On a vibrating feeder's sorting section, brackets lying flat must slide outward to a fence and travel clockwise along it. This part is the surface they slide on.

Radii and angles are from the fence's upright axis, negative clockwise; heights are above the bench.
- Fence: inner face at radius 276.1 mm. A narrow lip, made to suit, will close the last 4 mm to it.
- Working length: -38° to -104°.
- The next strip starts just beyond, its top at 311 mm at radius 272 and 318.3 mm at radius 256. Brackets must step down onto it.
- A plate farther in will be made to continue this surface; it needs the space inside radius 244.
- Brackets: 40 × 17 × 14 mm, 13 g; friction about 0.3.
- It shakes at about 100 Hz. 120 a year.

Friction decides the bank. At 21° the slope is 0.38, above the 0.3 of steel on steel, so a flat bracket slides to the fence even between strokes.

The strip is 29 mm wide, from radius 244.7 to 271.8, which holds a 17 mm bracket against the fence with room to spare. Its outer edge starts at 316 mm and falls by 9 mm a turn, so gravity helps the feed a little. At the end it is at 314.3, which leaves a step down of 3.3 mm at the outer edge and about 2 farther in.

A banked, gently falling strip can be rolled on edge without a press tool, which suits 120 a year. I take 1.9 mm stainless 304, for wear and for welding.

The model, in CadQuery:

```python
"""Outer track. Lies flush with the plate farther in, and is steep enough to bring every flat-lying bracket out to the fence.

Drawn about the fence's axis, starting on +x with its upper outer edge at z = 0; in place it is turned to start at -38° and raised by 316 mm.
"""

import math
import cadquery as cq

SHEET = 1.9
ROOT_GAP = 0.05
FENCE_R = 278
OUTER_TRACK_W, OUTER_TRACK_BANK, OUTER_TRACK_PITCH, OUTER_TRACK_ANGLES = 29, 21, -9, (-38, -104)  # about the fence's centre
LIP_W, LIP_BANK = 6, -65

LIP_RISE = -math.sin(math.radians(LIP_BANK))
LIP_R = FENCE_R - SHEET - ROOT_GAP - SHEET * LIP_RISE
OUTER_TRACK_R = LIP_R - LIP_W * math.cos(math.radians(LIP_BANK))  # upper outer edge

start, end = OUTER_TRACK_ANGLES
pitch = abs(OUTER_TRACK_PITCH)
path_r = OUTER_TRACK_R - OUTER_TRACK_W / 2 * math.cos(math.radians(OUTER_TRACK_BANK))

# Runs clockwise and falls by the pitch
path = cq.Wire.makeHelix(pitch, pitch * (start - end) / 360, path_r).rotate(
    cq.Vector(0, 0, 0), cq.Vector(1, 0, 0), 180
)

result = (
    cq.Workplane("XZ")
    .transformed(offset=(OUTER_TRACK_R, 0, 0), rotate=(0, 0, -OUTER_TRACK_BANK))
    .center(-OUTER_TRACK_W / 2, -SHEET / 2)
    .rect(OUTER_TRACK_W, SHEET)
    .sweep(path, isFrenet=True)
)
```
